A robot's Ø25 tool shaft bends when it is extended, so near its lower end it has to be tied to two Ø16 guide rods that rise and fall with it. The rods stand 52 mm behind the shaft's axis and 45 mm to each side, and their square-ground lower ends have M10 threads; the shaft turns in the piece at up to 1400°/s, in two 25 x 37 x 7 mm ball bearings stacked on each other. A swung load pulls the shaft sideways with 660 N about 60 mm below the piece, which works indoors and is needed 100 times a year.

Three parallel axes must keep their distances, or the rods bind. The plate is therefore milled from 6061, with the bearing seat and both rod sockets bored in one set-up, and anodised.

The bearings set its thickness: a 14 mm deep seat for two of 7 mm, plus a 4 mm land beneath, makes 18 mm. Two bearings side by side also resist tilting of the shaft. The seat is 0.02 mm under Ø37, a light press. The land's Ø34 hole leaves the inner rings free.

Each rod stands 10 mm deep in a close socket, which takes the sideways force. Its square end sits on the 8 mm below, and an M10 screw from underneath pulls it down.

Seen from above it is a fork: a 31 mm radius round the shaft and 12 mm round each rod, joined by straight sides. The metal between the two arms carries little and is cut away, with a 12 mm radius at the root.

The model, in CadQuery:

```python
"""Tie plate."""

from math import asin, atan2, cos, hypot, pi, sin
import cadquery as cq

CLEAR = {3: 3.4, 4: 4.5, 5: 5.5, 6: 6.6, 8: 9, 10: 11}
PILOT_PLAY = 0.04
BEARING_PRESS = 0.02
LEAD_IN = 0.5
SHAFT_D = 25
ROD_D = 16
ROD_X = -52
ROD_Y = 45
ROD_SOCKET = 10
PLATE_NOTCH = (-28, 12)
PLATE_Z, PLATE_T, PLATE_R, PLATE_LOBE = 222, 18, 31, 12
TIE_BEARING, TIE_LAND = (SHAFT_D, 37, 7), 34  # 6805
TIE_SEAT_D, TIE_SEAT_Z = TIE_BEARING[1] - BEARING_PRESS, PLATE_Z + PLATE_T - 2 * TIE_BEARING[2]

RODS = [(ROD_X, ROD_Y), (ROD_X, -ROD_Y)]


def polar(radius, angle, x=0, y=0):
    return x + radius * cos(angle), y + radius * sin(angle)


def tie_plan(radius, lobe):
    """A fork from the shaft to the two rods."""
    reach, way = hypot(ROD_X, ROD_Y), atan2(ROD_Y, ROD_X)
    normal = way - pi / 2 + asin((radius - lobe) / reach)
    dx, dy = PLATE_NOTCH[0] - ROD_X, -ROD_Y
    inward = atan2(dy, dx) + 3 * pi / 2 + asin(lobe / hypot(dx, dy))
    return (
        cq.Workplane("XY")
        .moveTo(radius, 0)
        .threePointArc(polar(radius, normal / 2), polar(radius, normal))
        .lineTo(*polar(lobe, normal, ROD_X, ROD_Y))
        .threePointArc(
            polar(lobe, (normal + inward) / 2, ROD_X, ROD_Y),
            polar(lobe, inward, ROD_X, ROD_Y),
        )
        .lineTo(PLATE_NOTCH[0], 0)
        .mirrorX()
    )


plate = (
    tie_plan(PLATE_R, PLATE_LOBE)
    .extrude(PLATE_T)
    .edges(cq.selectors.NearestToPointSelector((PLATE_NOTCH[0], 0, PLATE_T / 2)))
    .fillet(PLATE_NOTCH[1])
)

# Bearing seat and rod sockets, with the holes through their floors
plate = (
    plate.faces(">Z")
    .workplane(origin=(0, 0, 0))
    .cboreHole(TIE_LAND, TIE_SEAT_D, PLATE_Z + PLATE_T - TIE_SEAT_Z)
    .pushPoints(RODS)
    .cboreHole(CLEAR[10], ROD_D + PILOT_PLAY, ROD_SOCKET)
)

# Lead-ins at the mouths of the seat and the sockets
result = (
    plate.faces(">Z")
    .edges("%CIRCLE")
    .filter(lambda e: e.IsClosed())
    .chamfer(LEAD_IN)
)
```
